- Ties the foot of one simulator leg to the base rim, a level steel tube 50 mm across with a 2.5 mm wall.
- Datum: the tube's centre line. The leg's universal joint has its pin centre 75 mm above it, on a vertical axis through the tube.
- The joint's hub is 32 mm in diameter. Its flat end lies 33 mm above the datum and has an M12 thread 20 mm deep, and a hole for a 4 mm dowel 11 mm off the axis, 7 mm deep. The dowel sets the direction of the pin.
- The floor is 63 mm below the datum, and the M12 screw goes in from that side with a spanner, before the base is set down.
- Peak load 3.85 kN along the leg, 56° from the floor, pushing or pulling.
- Indoors. The base is painted after welding. 240 a year.

The leg's level pull, 3.85 · cos 56° = 2.15 kN, acts 50 mm above the tube's top, so the piece must be held at two heights. I pass it right through the tube, in a 38 mm hole through both walls, and weld it at the upper and lower walls. It is a turned S235 bar, 37.8 mm in diameter and 68 mm long, standing 8 mm out below and 10 mm above.

At the tube's top the bending is 108 N m. With the 13 mm bore that gives about 20 MPa, low enough for a welded part.

The hub sits in a recess 32.1 mm wide and 2 mm deep, so the recess takes the side load and keeps it off the M12 screw. A 4 mm blind hole in the recess floor, 11 mm off centre, takes the dowel. The welding jig can use the same hole to turn the boss to its angle. Mask the recess and this hole before painting: the hub has only 0.05 mm of play on each side, which a coat of paint would fill. Mask the lower face too, 22 mm across round the bore: paint under the screw's head would creep and let the screw slacken. Both outer ends have a 1 mm chamfer, and the lower one eases the piece into the tube.

The part in CadQuery (millimetres):

```python
"""Rim boss. Its lower end is at z = 0, 33 mm below the tube's centre line; LOWER_Z (the pin's centre) and BOSS_FOOT_Z (the lower end) are heights above the floor."""

import cadquery as cq

CLEAR = {3: 3.4, 4: 4.5, 5: 5.5, 6: 6.6, 8: 9, 12: 13}  # clearance holes, by thread
DOWEL_D = 4
DOWEL_AT = 11
DOWEL_HOLE = 7
LEAD_IN = 0.5
LOWER_Z = 138
BOSS_D = 37.8
BOSS_FOOT_Z = 30
BOSS_RECESS = 2
HUB_D = 32
HUB_L = 42
HUB_SEAT_D = HUB_D + 0.1


def dowel_bore(x, y, z):
    """A reamed blind hole that ends in the drill's point."""
    return (
        cq.Workplane("XZ", origin=(x, y, z))
        .polyline([(0, 0), (DOWEL_D / 2, 0), (DOWEL_D / 2, -DOWEL_HOLE), (0, -DOWEL_HOLE - 0.3 * DOWEL_D)])
        .close()
        .revolve(360, (0, 0), (0, 1))
    )


def cardan_boss(length, hole):
    """The bore of a boss that carries a cardan: the screw's hole, and a recess for the hub."""
    return (
        cq.Workplane("XY")
        .circle(BOSS_D / 2)
        .extrude(length + BOSS_RECESS)
        .edges("%CIRCLE")
        .chamfer(1)
        .faces(">Z")
        .workplane(origin=(0, 0, 0))
        .cboreHole(hole, HUB_SEAT_D, BOSS_RECESS)
        .faces(">Z")
        .edges(cq.selectors.RadiusNthSelector(0))
        .chamfer(LEAD_IN)
        .cut(dowel_bore(DOWEL_AT, 0, length))
    )


RIM_BOSS_L = LOWER_Z - HUB_L - BOSS_FOOT_Z

result = cardan_boss(RIM_BOSS_L, CLEAR[12])
```
